Two long bellows cover a machine's main axis, and their folds need something to hang on. It spans between two aluminium end plates whose inner faces are nominally 4280 mm apart; the welded beam between them can come out 1.5 mm long or short. Each plate has a clearance hole for an M6 screw from outside, with 28 mm of plate under the head.

Each line carries about 4 kg of bellows spread along it, and slit plastic bushes with a 12.7 mm bore slide on it with the carriage at up to 17.5 m/min. The rear line runs with its axis only 17 mm above a steel tube and must not touch it. Damp air and some garnet get in; grease is allowed. 80 a year are needed.

A slender bar over 4.3 m can't carry even itself: a 12 mm rod on free ends would sag about 190 mm under its own weight. So I treat it as a taut string. It is 12 mm stainless 304 bar, 4277 mm long, and the end screws pull it tight.

At 5 kN of pull, its own 8.7 N/m and the bellows' 9.2 N/m give a sag of qL2/8T = 8 mm. The rod's underside is 11 mm above the tube, so it stays clear. The pull stretches the rod by about 1 mm. Being 3 mm short, it leaves room for that and for the beam's welding tolerance.

Each end has a blind M6 thread 15 mm deep, in line with the axis. Otherwise the bar keeps its drawn surface, which is smooth enough for greased plastic bushes with 0.7 mm of play. Stainless keeps it so in damp air. The work is sawing, drilling and tapping.

CAD program (FreeCAD, mm):

```python
"""X rod."""

import FreeCAD as App
import Part
from FreeCAD import Vector

DRAW_GAP = 3  # the bellows rods are this much short and are drawn taut, which takes up the welded length
ROD_D = 12
length = 4280
PITCH = {2: 0.4, 3: 0.5, 4: 0.7, 5: 0.8, 6: 1, 8: 1.25, 10: 1.5, 12: 1.75, 16: 2, 20: 2.5}
UP, DOWN = Vector(0, 0, 1), Vector(0, 0, -1)


def drill(shape, point, normal, d, depth):
    return shape.cut(Part.makeCylinder(d / 2, depth, point, -normal))


def tap(shape, point, normal, m, depth):
    """A blind thread, with its core hole three pitches deeper."""
    pitch = PITCH[m]
    shape = drill(shape, point, normal, m, depth)
    return drill(shape, point, normal, round(m - pitch, 1), depth + 3 * pitch)


long = length - DRAW_GAP
rod = Part.makeCylinder(ROD_D / 2, long)
rod = tap(rod, Vector(0, 0, 0), DOWN, 6, 15)
rod = tap(rod, Vector(0, 0, long), UP, 6, 15)

result = rod
Part.show(result)
```
